- Job: the running surface for the rollers of a ceiling carriage that carries an X-ray stand. One lies on the upper wall and one on the lower wall of each rail's channel.
- Channel: aluminium of 215 MPa yield, 59 mm between the walls, 26 mm deep, 4,300 mm long.
- Rollers: steel, 52.5 mm in diameter. Their tread runs from 4 to 22 mm off the channel's floor. Eccentrics can take up 0.5 mm of play in all.
- Load: up to about 4.2 kN on one roller, at 150 mm/s; the carriage often stands for hours in one place.
- Indoors, over a patient: no flakes or loose parts.
- 1,200 a year.

A 4.2 kN roller on an 18 mm tread presses steel with about 570 MPa. Bare aluminium would see some 410 MPa, well above its yield of 215 MPa, and would wear under repeated passes. So the surface is a separate strip of hardened shaft steel.

Two strips of 3 mm leave 59 − 6 = 53 mm between them. That is 0.5 mm more than the roller, which is just what the eccentrics take up. A width of 25 mm covers the whole tread and stays 1 mm inside the channel's mouth.

Hardened and ground strip is sold in this section, so the only work is a cut to length and the roughening of the face that is glued. It runs the full 4,300 mm in one piece, because a joint would knock under every roller. There are no holes either: the strip is glued to its wall. The rollers press it there only where they stand; elsewhere the upper strip, 2.5 kg over a patient, hangs on the glue alone. Its weight is a trifle, 25 N on 107,500 mm², but with each degree the aluminium grows about 0.05 mm more than the strip over the full length. So the glue must be a toughened structural one, on roughened and degreased faces.

CAD program (build123d, mm):

```python
"""Long track."""

import math
from build123d import *

STRIP_W, STRIP_T = 25, 3
RAIL_LENGTH = 4300
FOOT = (1, 0, 0)


def outline(corners, grow=0):
    """A face through corners (u, v) or (u, v, radius), grown all round by grow."""
    if sum(a[0] * b[1] - a[1] * b[0] for a, b in zip(corners, corners[1:] + corners[:1])) < 0:
        corners = corners[::-1]
    points, bends, edges = [Vector(c[0], c[1]) for c in corners], [], []
    for k, corner in enumerate(corners):
        into, out = (points[k] - points[k - 1]).normalized(), (points[(k + 1) % len(points)] - points[k]).normalized()
        turn = math.atan2(into.cross(out).Z, into.dot(out))
        at = points[k] + Vector(into.Y + out.Y, -into.X - out.X) * (grow / (1 + into.dot(out)))
        r = corner[2] + grow * math.copysign(1, turn) if len(corner) > 2 else 0
        leg = max(r, 0) * math.tan(abs(turn) / 2)
        bends.append((at - into * leg, at + (out - into).normalized() * (r / math.cos(turn / 2) - r), at + out * leg) if leg else (at, at))
    for bend, following in zip(bends, bends[1:] + bends[:1]):
        if len(bend) == 3:
            edges.append(Edge.make_three_point_arc(*bend))
        if (following[0] - bend[-1]).length > 1e-6:
            edges.append(Edge.make_line(bend[-1], following[0]))
    return Face(Wire(edges))


def corners_of(u0, u1, v0, v1, r=0):
    return [(u, v, r) if r else (u, v) for u, v in ((u0, v0), (u1, v0), (u1, v1), (u0, v1))]


def rect(u0, u1, v0, v1, r=0):
    return outline(corners_of(u0, u1, v0, v1, r))


def centred(width, height, r=0, u=0, v=0):
    return rect(u - width / 2, u + width / 2, v - height / 2, v + height / 2, r)


def front(sketch, x0, x1, mode=Mode.ADD):
    """A sketch in y and z, extruded from x0 to x1."""
    extrude(Plane.YZ.offset(x0) * sketch, amount=x1 - x0, dir=FOOT, mode=mode)


length = RAIL_LENGTH

with BuildPart() as track:
    front(centred(STRIP_W, STRIP_T), -length / 2, length / 2)

result = track.part
```
